This is the inboard half of the left control surface on a drone's wing, 120 a year; an outer half is joined to it 352 mm out, with a 12 mm tongue that enters this one. Lengths are along the hinge axis from the inboard end. Hinge brackets 1.5 mm thick stand at 12 and 352 mm and reach 2.4 mm behind the axis, and a 2 mm wire through them is drawn out toward the tip. A 2 mm thick horn is glued in from below at 25.5 to 27.5 mm; it reaches 3.5 mm ahead of the axis, 6.5 mm behind and 3 mm above it, and brings up to 0.23 N m in flight, but 0.95 N m, the servo's peak, if the surface jams. Inside its skins, which end about 4 mm ahead of the axis, the wing is 12 mm deep inboard and 10 mm at the joint; its trailing edge lies 54 and 44 mm behind. The surface swings 25° each way, from -15 to +45 °C, and its trailing edge should rise 3 mm by the joint for trim.

A surface behind the hinge should be light, so it is hollow with 0.9 mm skins; sintered PA12 makes it in one piece with its slots. The first 33 mm stay solid round the first hinge and the horn, where the torque enters. Even the servo's peak puts only 950 / (2 x 160 x 0.9) = 3.3 MPa of shear in the skins at the joint, where they enclose about 160 mm². A 5 mm hole through the solid inboard end lets the powder out, and the open outer end takes the other half's tongue.

The nose is round about the hinge axis, 12 mm across inboard, so the gap to the wing stays the same at every angle. The trailing edge is 2 mm thick.

PA12 shrinks by about 1.2 mm over the 340 mm between hinges in 35 K. The first slot therefore locates, with 0.4 mm each side, and the one at the joint leaves 2.5 mm. The wire runs in 2.2 mm holes near the hinges and in an open groove between, so it slides out easily.

The model, in CadQuery:

```python
"""Left inner elevon."""

import math
import cadquery as cq

WING_Z = 263                                # chord plane and thrust line above the floor
ROOT_X, TIP_X = 260, 1488                   # wing joint and winglet joint
LE_Y, LE_SWEEP = -235, 0.317                # leading edge: on the centreline, and mm back a mm of span (17.6 deg)
TE_Y, TE_SWEEP = 94, 0.191
THICKNESS = 0.093                           # aerofoil inside the skins, 8 % thick
CAMBER_ROOT, CAMBER_TIP = 21, 3             # slightly reflexed mean line; the wing has no twist, and is trimmed by the shape of its elevons
WING_WALL = 1
SEAM, BOND = 0.1, 0.2                       # play of bonded slots, and of bonded holes
SKIN_EDGE, HINGE_LINE, ELEVON_X, ELEVON_L = 0.745, 0.765, 780, 704
HINGE_PLAY = (0.4, 2.5, 4)
ELEVON_RISE, ELEVON_HOLLOW = 6, 0.75                                                  # the trailing edge rises toward the tip, by 10 deg there: reflex and washout for cruise
HINGES_U, BRACKET_T, PRINT_WALL = (12, ELEVON_L / 2, ELEVON_L - 12), 1.5, 0.9
HINGE_WIRE, WIRE_FROM, KNUCKLE = (2, 726), 2.3, 24                                    # one wire through all three hinges, drawn out at the tip once the winglet is off
ARM_U = 25.5
ARM_T = 2


def block(x0, x1, y0, y1, z0, z1):
    return cq.Workplane().box(x1 - x0, y1 - y0, z1 - z0, centered=False).translate((x0, y0, z0))


def rod(d, x0, x1, y=0):
    return cq.Workplane("YZ", origin=(x0, y, 0)).circle(d / 2).extrude(x1 - x0)


def leading(x):
    return LE_Y + LE_SWEEP * abs(x)


def trailing(x):
    return TE_Y + TE_SWEEP * abs(x)


def chord(x):
    return trailing(x) - leading(x)


def aerofoil(x, s, side):
    """Height of the wing's inside above (side 1) or below (-1) the chord plane, at the part s of the chord."""
    camber = CAMBER_ROOT + (CAMBER_TIP - CAMBER_ROOT) * (abs(x) - ROOT_X) / (TIP_X - ROOT_X)
    return (1 - s) * (chord(x) * THICKNESS * math.sqrt(s) * (1 + 0.35 * s) + side * camber * s * (0.8 - s))


def chord_line(x, s):
    return leading(x) + s * chord(x)


def line_plane(s, x):
    """Along a line of the wing at the part s of the chord: X outboard, Y aft, Z up."""
    return cq.Plane((x, chord_line(x, s), WING_Z), (1, chord_line(x + 1, s) - chord_line(x, s), 0), (0, 0, 1))


HINGE = line_plane(HINGE_LINE, ELEVON_X)


def behind_hinge(u, s):
    """How far the line at the part s of the chord lies behind the hinge, at u along it."""
    a, b = (HINGE.toLocalCoords(cq.Vector(x, chord_line(x, s), WING_Z)) for x in (ROOT_X, TIP_X))
    return a.y + (b.y - a.y) * (u - a.x) / (b.x - a.x)


def elevon_section(u, inset=0):
    """A round nose on the hinge line and a wedge to the trailing edge; with inset, the hollow in it."""
    r = aerofoil(HINGE.toWorldCoords((u, 0, 0)).x, SKIN_EDGE, -1) + BOND
    back, rise = behind_hinge(u, 1) + WING_WALL, ELEVON_RISE * u / ELEVON_L

    def face(v, side):
        return (v, rise * v / back + side * (r + (WING_WALL - r) * v / back - inset))

    section = cq.Workplane("YZ", origin=(u, 0, 0))
    if inset:
        hollow = ELEVON_HOLLOW * back
        section = section.moveTo(*face(5, 1)).lineTo(*face(hollow, 1)).lineTo(*face(hollow, -1)).lineTo(*face(5, -1))
    else:
        section = (
            section.moveTo(*face(0, -1))
            .threePointArc((-r, 0), face(0, 1))
            .lineTo(*face(back, 1))
            .lineTo(*face(back, -1))
        )
    return section.close().val()


def elevon_loft(u0, u1, inset=0):
    return cq.Workplane(obj=cq.Solid.makeLoft([elevon_section(u, inset) for u in (u0, u1)], True))


def make_left_inner_elevon():
    # an elevon is longer than the printer's bed, so it is bonded from two halves
    joint = ELEVON_L / 2
    half = elevon_loft(0, joint).cut(elevon_loft(ARM_U + 8, joint + 1, PRINT_WALL))
    for u, play in zip(HINGES_U[:2], HINGE_PLAY):
        half = half.cut(block(u - BRACKET_T / 2 - play, u + BRACKET_T / 2 + play, -10, 3.2, -10, 10))
    return (
        half.cut(rod(HINGE_WIRE[0] + BOND, WIRE_FROM - 0.3, joint + 1))
        # between the knuckles the wire lies in an open groove
        .cut(block(HINGES_U[0] + KNUCKLE, HINGES_U[1] - KNUCKLE, -10, 1.4, -1.4, 1.4))
        .cut(rod(5, -1, ARM_U + 9, y=10))                        # way out for the powder
        .cut(block(ARM_U - SEAM, ARM_U + ARM_T + SEAM, -3.6, 6.6, -10, 3.1))
    )


result = make_left_inner_elevon()
```
